- Closes a pump's front clean-out and carries the wear plate that faces the impeller. Datum: casing front face, on the shaft axis.
- Casing bores: 240 mm to 91 mm deep, open to the suction chamber from 20 mm on, then 236 mm from 95 mm deep to the volute at 121 mm. Both must seal while the cover is adjusted along the axis.
- Wear plate: 234 mm across, 100 mm eye, two M10 screws 82 mm to each side; its seat lies 114.6 mm deep.
- Four M20 studs on 279.4 mm at 45°, standing 60 mm out, with hand nuts at 7 kN each.
- Two M12 jack bolts, level with the axis at 139.7 mm each side, set the depth.
- 63.5 mm solids must reach the eye from above.
- It also carries a lifting handle, an R 1/2 relief valve and an 88 by 48 mm warning plate.
- A pipe flange starts 146 mm above the axis.
- 5.9 bar, sewage; 1,000 a year.

A lid outside and a ring inside, joined by posts, make one grey iron casting with a core round the posts. Both pilots and the wear plate's seat are turned in one chucking, so they run true.

The pilots have 0.2 mm of play in their bores. Each has a groove 8.6 mm wide for a 7 mm O-ring squeezed 17%. Radial seals let the cover slide while the jack bolts set it.

Four 30 mm posts on a 196 mm circle leave 109 mm between neighbours, ample for the solids. The lid's rim is 260 mm across, 16 mm below the pipe flange.

The nuts pull at 45° while the jack bolts push at the sides, which bends the lid where the posts meet it. The post feet therefore swell to 38 mm with blended roots. I still estimate a 161 MPa peak at 7 kN a nut, in iron that breaks at 207 MPa, so the nuts are for hands only.

The model, in CadQuery:

```python
"""Back cover. z = 0 is the back of its ears, 5.9 mm outside the casing's front face; z points out of the pump and y up."""

import math

import cadquery as cq

M10_D, M10_PITCH, M10_DRILL = 10, 1.5, 8.5
M12_D = 12
RP_050_D = 20.96
CLEAR = {"M10": 11, "M20": 22}
TAP_DEPTH = {"M10": 16}  # blind holes
DRIVE_SCREW_D = 2.5
DRIVE_HOLE_DEPTH = 4.5
DRAFT = 1
STUB = 1  # straight foot under a drafted side
CORNER = 6
BLEND = 3
GROOVE_W = 8.6
GLAND = 5.8
PILOT_PLAY = 0.2
LEAD_IN = 2
MAIN_BORE = 240
RING_BORE = 236
EYE_D = 100
EYE_MOUTH_D = 124
WEAR_HOLES = [(-82, 0), (82, 0)]
COVER_D, RIM_ID, RIM_T, STUD_PCD, STUD_EAR_R, JACK_EAR_R, EAR_BLEND = 260, 227, 19, 279.4, 23, 16, 14
PRY_R, PRY_W, PRY_FROM = 128, 22, 28  # shoulders beside the stud ears
JACKS = [(-STUD_PCD / 2, 0), (STUD_PCD / 2, 0)]
DOME_R, DOME_TOP, SPOKE_W, SPOKE_R, PAD_H = 380, 27, 16, 85, 29
RELIEF_AT, RELIEF_BOSS_W, EMBOSS = (0, -95), 38, 1
ARROW_R, ARROW_W, ARROW_HEAD, ARROW_TAIL = 91, 4.5, (104, 114), (75, 64, 66)
LABELS = [((4.7, -9.2), (49, 13)), ((4.5, 9.8), (50, 29))]  # lands for two labels: their tilt on the dome, and size
COVER_DEPTH, COVER_PILOT_L, COVER_PILOT_ID, COVER_GROOVE, DOME_INSIDE = 120.5, 27, 214, 11, 10
RING_T, RING_GROOVE, POST_D, POST_PCD, POST_FOOT_D, POST_BLEND = 23, 7, 30, 196, 38, 12
HANDLE_AT = 14
HANDLE_SPAN = 152.4
HANDLE_FOOT_W = 26
HANDLE_HOLES = [(-HANDLE_SPAN / 2, 0), (HANDLE_SPAN / 2, 0)]
COVER_SIGN = (88, 48)
COVER_SIGN_AT = (0, 48)
COVER_SIGN_HOLES = [(-40, 20), (40, 20)]


def polar(radius, angle):
    return radius * math.cos(math.radians(angle)), radius * math.sin(math.radians(angle))


def four(pcd):
    """A bolt circle of four holes that straddle the centre lines."""
    return [polar(pcd / 2, angle) for angle in (45, 135, 225, 315)]


def revolved(points):
    """A solid of revolution from (radius, z) points."""
    return cq.Workplane("XZ").polyline(points).close().revolve(360, (0, 0, 0), (0, 1, 0))


def holes(origin, places, diameter, depth):
    """Cutters that go down from the origin's level."""
    return cq.Workplane("XY", origin=origin).pushPoints(places).circle(diameter / 2).extrude(-depth)


def blend(rim, at, angle, disc, size, side):
    """Where a blend touches a rim and a disc centred on (at, angle); a negative size blends inside the rim."""
    middle, reach = rim + size, disc + abs(size)
    turn = math.degrees(math.acos((middle**2 + at**2 - reach**2) / (2 * middle * at)))
    x, y = polar(middle, angle + side * turn)
    u, v = polar(at, angle)
    return [polar(rim, angle + side * turn), (u + (x - u) * disc / reach, v + (y - v) * disc / reach)]


def tangent_outline(quarter, start):
    """A closed outline of tangent arcs, from the joints in its first quarter and its point on +x."""
    half = quarter + [(-x, y) for x, y in reversed(quarter)]
    points = half + [(-x, -y) for x, y in half]
    outline = cq.Workplane("XY").moveTo(*points[-1]).threePointArc(start, points[0])
    for point in points[1:]:
        outline = outline.tangentArcPoint(point, relative=False)
    return outline.close()


def drafted(outline, height, angle=DRAFT):
    """An outline extruded up from z = 0 with draft, on a straight stub."""
    return (
        outline.extrude(height + STUB, clean=False)
        .faces(">Z")
        .edges()
        .chamfer(height, height * math.tan(math.radians(angle)))
        .translate((0, 0, -STUB))
    )


def land(width, length, radius, height, angle):
    """A rounded rectangle of this size at the top, with sides that spread downwards."""
    spread = height * math.tan(math.radians(angle))
    outline = cq.Sketch().rect(width + 2 * spread, length + 2 * spread).vertices().fillet(radius + spread)
    return drafted(cq.Workplane("XY").placeSketch(outline), height, angle)


def spreading(points, height, spread):
    """A polygon at z = 0, run anticlockwise, with flat sides that spread downwards."""
    top = [cq.Vector(x, y, 0) for x, y in points]
    following = top[1:] + top[:1]
    out = [(b - a).normalized().cross(cq.Vector(0, 0, 1)) for a, b in zip(top, following)]
    foot = [
        corner + (m + n) * (spread / (1 + m.dot(n))) - cq.Vector(0, 0, height)
        for corner, m, n in zip(top, out[-1:] + out[:-1], out)
    ]
    sides = [list(side) for side in zip(top, following, foot[1:] + foot[:1], foot)]
    faces = [cq.Face.makeFromWires(cq.Wire.makePolygon(loop, close=True)) for loop in [top, foot, *sides]]
    return cq.Workplane(obj=cq.Solid.makeSolid(cq.Shell.makeShell(faces)))


def grooved_pilot(bore, top, length, groove):
    """Half section, from the top down, of a pilot with an O-ring groove and a lead-in."""
    r, root, end = (bore - PILOT_PLAY) / 2, bore / 2 - GLAND, top - length
    upper, lower = top - groove, top - groove - GROOVE_W
    return [(r, top), (r, upper), (root, upper), (root, lower), (r, lower), (r, end + LEAD_IN), (r - LEAD_IN / 2, end)]


def dome(top, radius, floor=-2 * DOME_TOP):
    """What lies under the cover's dome, with its crown at that height."""
    ball = cq.Workplane("XY").sphere(DOME_R).rotate((0, 0, 0), (0, 1, 0), 90).translate((0, 0, top - DOME_R))
    return cq.Workplane("XY", origin=(0, 0, floor)).circle(radius).extrude(2 * DOME_TOP - floor).intersect(ball)


def cover_hollow():
    # The inside of the lid, blended round the feet of the posts
    r = COVER_PILOT_ID / 2
    before, after = (blend(r, POST_PCD / 2, 45, POST_FOOT_D / 2, -POST_BLEND, side) for side in (-1, 1))
    return (
        tangent_outline([*before, *reversed(after)], (r, 0))
        .extrude(COVER_PILOT_L + DOME_TOP)
        .translate((0, 0, -COVER_PILOT_L))
        .intersect(dome(DOME_INSIDE, COVER_D / 2))
        .faces("%SPHERE")
        .edges()
        .fillet(CORNER)
    )


def cover_outline():
    r, stud, shoulder = COVER_D / 2, STUD_PCD / 2, PRY_R + PRY_W / 2
    quarter = [
        *reversed(blend(r, stud, 0, JACK_EAR_R, EAR_BLEND, 1)),
        *blend(r, PRY_R, PRY_FROM, PRY_W / 2, EAR_BLEND, -1),
        polar(shoulder, PRY_FROM),
        *blend(shoulder, stud, 45, STUD_EAR_R, EAR_BLEND, -1),
        *reversed(blend(r, stud, 45, STUD_EAR_R, EAR_BLEND, 1)),
    ]
    return tangent_outline(quarter, (stud + JACK_EAR_R, 0))


def cover_pad():
    """The flat under the handle and the warning plate."""
    height, angle = PAD_H - RIM_T / 2, 5
    spread = height * math.tan(math.radians(angle))
    slot = cq.Workplane("XY").slot2D(HANDLE_SPAN + HANDLE_FOOT_W + 2 * spread, HANDLE_FOOT_W + 2 * spread)
    handle = drafted(slot, height, angle).translate((0, HANDLE_AT, RIM_T / 2))
    sign = land(COVER_SIGN[0] + 4, COVER_SIGN[1] + 4, 3, height, angle)
    return handle.union(sign.translate((*COVER_SIGN_AT, RIM_T / 2)))


def cover_arrow():
    spread = CORNER * math.tan(math.radians(20))
    inner, outer = ARROW_R - ARROW_W / 2, ARROW_R + ARROW_W / 2
    start, end = ARROW_TAIL[0] - 2, ARROW_HEAD[0] + 1
    shaft = (
        cq.Workplane("XZ")
        .polyline([(inner, 0), (outer, 0), (outer + spread, -CORNER), (inner - spread, -CORNER)])
        .close()
        .revolve(end - start, (0, 0, 0), (0, 1, 0))
        .rotate((0, 0, 0), (0, 0, 1), start)
    )
    head = [polar(ARROW_R - ARROW_W, ARROW_HEAD[0]), polar(ARROW_R + ARROW_W, ARROW_HEAD[0]), polar(ARROW_R, ARROW_HEAD[1])]
    tail = [polar(ARROW_R + across * ARROW_W, ARROW_TAIL[end]) for across, end in ((1, 1), (1, 0), (-1, 0), (-1, 1), (0, 2))]
    arrow = shaft.union(spreading(head, CORNER, spread)).union(spreading(tail, CORNER, spread))
    return arrow.translate((0, 0, RIM_T))


def cover_lid():
    """The outer lid: rim, ears, spokes, dome, pads and the rotation arrow."""
    recess = cq.Sketch().circle(RIM_ID / 2)
    for angle in (0, 45, 135, 180, 225, 315):
        recess = recess.push([polar(1.5 * SPOKE_R, angle)]).rect(SPOKE_R, SPOKE_W, angle, mode="s").reset()
    boss_at = (0, RELIEF_AT[1] + (RELIEF_BOSS_W - SPOKE_R) / 2)
    recess = recess.push([boss_at]).rect(RELIEF_BOSS_W, SPOKE_R, mode="s").reset()
    recess = recess.vertices().fillet(3)
    pocket = (
        drafted(cq.Workplane("XY").placeSketch(recess), RIM_T / 2 + 2, 10)
        .mirror("XY")
        .translate((0, 0, RIM_T))
        .cut(dome(DOME_TOP, COVER_D / 2))
    )

    lid = (
        drafted(cover_outline(), RIM_T)
        .cut(cq.Workplane("XY").rect(2 * COVER_D, 2 * COVER_D).extrude(-2 * STUB))
        .faces(">Z")
        .edges()
        .fillet(2)
        .cut(pocket)
        .union(dome(DOME_TOP, SPOKE_R - 1, RIM_T / 2))
        .union(cover_arrow())
        .union(cover_pad())
    )
    for (tilt_x, tilt_y), size in LABELS:
        place = (
            cq.Location((0, 0, DOME_TOP - DOME_R))
            * cq.Location((0, 0, 0), (1, 0, 0), tilt_x)
            * cq.Location((0, 0, 0), (0, 1, 0), tilt_y)
            * cq.Location((0, 0, DOME_R - 2 * EMBOSS))
        )
        label = land(*size, 2, 3 * EMBOSS, 45)
        lid = lid.union(cq.Workplane(obj=label.val().moved(place)))
    return lid


def cover_posts():
    # Liquid falls between the posts to the eye of the inner ring
    r, foot, ring, lid = POST_D / 2, (POST_FOOT_D - 1) / 2, RING_T - COVER_DEPTH, -COVER_PILOT_L
    post = (
        cq.Workplane("XZ")
        .moveTo(0, ring)
        .lineTo(r, ring)
        .lineTo(r, lid - BLEND)
        .tangentArcPoint((r + BLEND, lid), relative=False)
        .lineTo(foot, lid)
        .lineTo(foot, lid + 1)
        .lineTo(0, lid + 1)
        .close()
        .revolve(360, (0, 0, 0), (0, 1, 0))
    )
    return [post.translate((x, y, 0)) for x, y in four(POST_PCD)]


ring = RING_T - COVER_DEPTH
cover = (
    cover_lid()
    .union(revolved([(0, 0), *grooved_pilot(MAIN_BORE, 0, COVER_PILOT_L, COVER_GROOVE), (0, -COVER_PILOT_L)]))
    .cut(cover_hollow())
)
inner_ring = revolved(
    [(EYE_MOUTH_D / 2, ring), *grooved_pilot(RING_BORE, ring, RING_T, RING_GROOVE), (EYE_D / 2, -COVER_DEPTH)]
)
for post in cover_posts():
    inner_ring = inner_ring.union(post)
cover = cover.union(inner_ring)

handle_at = (0, HANDLE_AT, PAD_H)
cover = (
    cover.cut(holes((0, 0, PAD_H), four(STUD_PCD), CLEAR["M20"], PAD_H + 1))
    .cut(holes((0, 0, PAD_H), JACKS, M12_D, PAD_H + 1))
    .cut(holes((0, 0, PAD_H), [RELIEF_AT], RP_050_D, 2 * PAD_H))
    # Tapped holes, drilled two pitches deeper
    .cut(holes(handle_at, HANDLE_HOLES, M10_D, TAP_DEPTH["M10"]))
    .cut(holes(handle_at, HANDLE_HOLES, M10_DRILL, TAP_DEPTH["M10"] + 2 * M10_PITCH))
    .cut(holes((*COVER_SIGN_AT, PAD_H), COVER_SIGN_HOLES, DRIVE_SCREW_D, DRIVE_HOLE_DEPTH))
    .cut(holes((0, 0, ring), WEAR_HOLES, CLEAR["M10"], RING_T))
)

result = cover
```
